Two legs hold up the delivery end of a wire table, one on each side. The yearly need is 40.

From the floor up, each leg stands on a foot plate whose top is at 120.4 mm and carries a 60 x 60 cross beam whose underside is at 865 mm. A long rail, 60 wide and 80 high, meets it from upstream with its centre at 570 mm. At 170 mm a transformer support butts against the inner face with a 60 x 60 end plate, threaded M16 in the middle; the leg must be bolted to it from outside.

One leg also carries an air unit and a water manifold on its outer face, under 5 kg each. Their brackets have M6 holes 50 mm apart, one above the other, centred at 250 and 420 mm. Worst load on a leg is about 4 kN, straight down.

I choose S235 square tube, 60 x 60 x 6, because the beam above and the rail are 60 wide too: faces line up and welds run straight. It is sawn to 744.6 mm, the distance from foot plate to beam.

A 17.5 mm hole goes through both walls at 170 mm for the M16 screw. That is the weakest section, with about 1,020 mm² left; 4 kN gives 3.9 MPa. The screw crosses a hollow tube, so it must be tightened moderately or the walls will dish.

Four M6 holes at 225, 275, 395 and 445 mm take the two service units. The 6 mm wall gives six turns of thread, enough for 5 kg. Both legs are drilled alike in one jig, and on the far side these holes stay empty. Foot plate and beam close the ends.

The model, in FreeCAD:

```python
"""Long table leg."""

import FreeCAD as App
import Part
from FreeCAD import Vector

PLATE_25 = 25.4
TUBE_60, TUBE_WALL, TUBE_CORNER = 60, 6, 9
CLEAR = {3: 3.4, 5: 5.5, 6: 6.6, 8: 9, 10: 11, 12: 13.5, 16: 17.5}  # ISO 273, medium
FAR = Vector(0, 1, 0)
FOOT_PLATE_Z = 95
GUIDE_TIE = (-185, 895)
CRADLE_TIE = (-185, 170)
LEG_Z = FOOT_PLATE_Z + PLATE_25
SERVICE_ZS, SERVICE_SCREWS = (250, 420), 50  # air unit and water manifold on the last table leg


def about(middle, size):
    return middle - size / 2, middle + size / 2


def rounded_bar(width, corner, span):
    """A standing square bar with rounded corners, centred on the z axis."""
    height = span[1] - span[0]
    box = Part.makeBox(width, width, height, Vector(-width / 2, -width / 2, span[0]))
    uprights = [e for e in box.Edges if e.BoundBox.ZLength > height / 2]
    return box.makeFillet(corner, uprights)


span = (LEG_Z, GUIDE_TIE[1] - TUBE_60 / 2)
leg = rounded_bar(TUBE_60, TUBE_CORNER, span).cut(
    rounded_bar(TUBE_60 - 2 * TUBE_WALL, TUBE_CORNER - TUBE_WALL, span)
)

holes = [Part.makeCylinder(CLEAR[16] / 2, TUBE_60, Vector(0, -TUBE_60 / 2, CRADLE_TIE[1]), FAR)]
for z in SERVICE_ZS:
    for v in about(z, SERVICE_SCREWS):
        holes.append(Part.makeCylinder(6 / 2, TUBE_WALL, Vector(0, -TUBE_60 / 2, v), FAR))
leg = leg.cut(holes)

result = leg
Part.show(result)
```
